Design the piece that joins a crank bearing to the removable pad of a tube mixer. It circles at 2.25 mm radius, up to 3,000 rpm. Heights count from the bearing's underside.

- Bearing 608: 22 mm outside, 7 mm high. A crank pin and clip inside reach 9.2 mm.
- A steel plate clamps the bearing from below with three M3 screws at 17.5 mm radius, 120° apart.
- The pad's stub enters from above, mouth at 24 mm. It is 15 mm across there, narrows 6° a side over 7.7 mm and has a flat 1.2 mm inside the cone. Two spring fingers below it carry beads with 45° upper flanks, crests 9.7 mm under the mouth at 6.9 mm radius, and end 11.9 mm under the mouth. They should pass a narrower throat, then stay bent 0.3 mm.
- A rubber sleeve 1.7 mm thick fits the upper part, which circles in a fixed 31 mm hole between 17.1 and 21.8 mm.

Load: 50 N down, 32 mm off centre. Damp, ethanol wipes. Moulds without slides. 3,000 a year.

It must be light, because it shakes, and must hold a bearing fit in damp air. PBT with 30% glass does both; nylon would take up water and loosen. It is injection moulded with a straight pull.

Two faces need more than moulding gives. The bearing seat is bored to 21.94 mm, a 0.06 mm press fit. The catch for the fingers is an undercut, so it is milled afterwards instead of needing a collapsing core. It is a 45° ledge that opens to 15.6 mm, set so that the beads rest bent by 0.3 mm. The throat above it is 12.4 mm, which bends them 0.7 mm on the way through.

Below, a cup of 27 mm outside holds the bearing. Its flange starts 0.15 mm up, so the steel plate clamps the ring and not the plastic. Above, a 20 mm stem leaves about 1.5 mm to the fixed hole with the sleeve on. The 1.6 N m lean gives only about 3 MPa in the stem.

The part in FreeCAD (millimetres):

```python
"""Carrier. With stock, it is the moulding before the bearing's seat is bored and the catch is cut."""

import math
import FreeCAD as App
import Part
from FreeCAD import Vector

DRAFT = 1
CORE_DRAFT = 0.6
BEARING_Z = 59.5
BEARING_D = 22
BEARING_W = 7
SEAT_D = BEARING_D - 0.06
FLANGE_T = 3
CUP_R = 13.5
CUP_H = 11.7
BOLT_R = 17.5
NIP = 0.15  # the outer ring stands proud of the flange, so that the retainer clamps it
CARRIER_HOLES = [(BOLT_R * math.cos(math.radians(a)), BOLT_R * math.sin(math.radians(a))) for a in (60, 180, 300)]
MOUTH_Z, STEM_R, SOCKET_R, SOCKET_TAPER, KEY, LEAD_IN = 83.5, 10, 7.5, 6, 1.2, 0.8  # the flat lies KEY inside the taper
TAPER_L, THROAT_R, CATCH_R, CATCH_DEPTH = 8, 6.2, 7.8, 10.9  # under the throat, a dovetail groove of 45 degrees is the catch
CARRIER_H = MOUTH_Z - BEARING_Z


def profile(points, y=0):
    """A face parallel to the XZ plane from (x, z) corners."""
    corners = [Vector(x, y, z) for x, z in points]
    return Part.Face(Part.makePolygon(corners + corners[:1]))


def turned(*points):
    """A solid round z from (radius, height) corners."""
    return profile(points).revolve(Vector(0, 0, 0), Vector(0, 0, 1), 360)


def taper(r, z0, z1, draft=DRAFT):
    """A boss or core pin of radius r at its free end z1, growing toward z0."""
    return turned((0, z0), (r + abs(z1 - z0) * math.tan(math.radians(draft)), z0), (r, z1), (0, z1))


def lobes(z, inset):
    """The flange's outline at height z, drawn in by inset, which is also the radius of its inner corners."""
    disc_r, lobe_r = CUP_R + 1, 4
    half = math.asin(lobe_r / disc_r)
    corner_x = disc_r * math.cos(half)
    r, w = disc_r - inset, lobe_r - inset
    mid = math.radians(135) - half / 2
    mid_x, mid_y = corner_x + inset * math.cos(mid), lobe_r - inset * math.sin(mid)

    def on_disc(angle):
        return Vector(r * math.cos(angle), r * math.sin(angle), z)

    # one lobe toward +x, and the arc of the disc up to the next lobe
    lobe = [
        Part.Arc(on_disc(-half), Vector(mid_x, -mid_y, z), Vector(corner_x, -w, z)).toShape(),
        Part.LineSegment(Vector(corner_x, -w, z), Vector(BOLT_R, -w, z)).toShape(),
        Part.Arc(Vector(BOLT_R, -w, z), Vector(BOLT_R + w, 0, z), Vector(BOLT_R, w, z)).toShape(),
        Part.LineSegment(Vector(BOLT_R, w, z), Vector(corner_x, w, z)).toShape(),
        Part.Arc(Vector(corner_x, w, z), Vector(mid_x, mid_y, z), on_disc(half)).toShape(),
        Part.Arc(on_disc(half), on_disc(math.radians(60)), on_disc(math.radians(120) - half)).toShape(),
    ]
    return Part.Wire([e.rotated(Vector(0, 0, 0), Vector(0, 0, 1), a) for a in (60, 180, 300) for e in lobe])


def on_taper(depth, off=0):
    """Radius and height of a point on the taper that holds the head."""
    return SOCKET_R + off - depth * math.tan(math.radians(SOCKET_TAPER)), -depth


def keyed(*side):
    """A solid round z from the (radius, height) corners of its side, with a flat toward +x that follows them."""
    top, bottom = side[0][1], side[-1][1]
    flat = profile([(-STEM_R, top)] + [(r - KEY, z) for r, z in side] + [(-STEM_R, bottom)], -STEM_R)
    return turned((0, top), *side, (0, bottom)).common(flat.extrude(Vector(0, 2 * STEM_R, 0)))


stock = 0

seat, floor = SEAT_D / 2 - stock, CUP_H - CARRIER_H

# the inner corners are sharp at the foot, but for an arc of 0.001 that gives both outlines the same edges
flange = Part.makeLoft([lobes(NIP, 0.001), lobes(FLANGE_T, (FLANGE_T - NIP) * math.tan(math.radians(DRAFT)))], True, True)
carrier = flange.fuse(taper(CUP_R, FLANGE_T, CUP_H))
carrier = carrier.fuse(taper(STEM_R, CUP_H, CARRIER_H, CORE_DRAFT)).removeSplitter()
carrier = carrier.cut(turned((0, 0), (SEAT_D / 2 + 0.5, 0), (seat + stock / 2, 1 + stock), (seat, BEARING_W), (9.5, BEARING_W), (9.4, CUP_H - 1.9), (0, CUP_H - 1.9)))

mouth = Vector(0, 0, CARRIER_H)
socket = keyed(on_taper(0, LEAD_IN), on_taper(LEAD_IN), on_taper(TAPER_L), (THROAT_R, -TAPER_L - 0.8), (THROAT_R - 0.05, floor))
carrier = carrier.cut(socket.translated(mouth))
if not stock:
    catch = turned((0, 3 - CATCH_DEPTH), (CATCH_R - 3, 3 - CATCH_DEPTH), (CATCH_R, -CATCH_DEPTH), (0, -CATCH_DEPTH))
    carrier = carrier.cut(catch.translated(mouth))

for x, y in CARRIER_HOLES:
    carrier = carrier.cut(Part.makeCylinder(1.7, FLANGE_T, Vector(x, y, 0)))

result = carrier.removeSplitter()
Part.show(result)
```
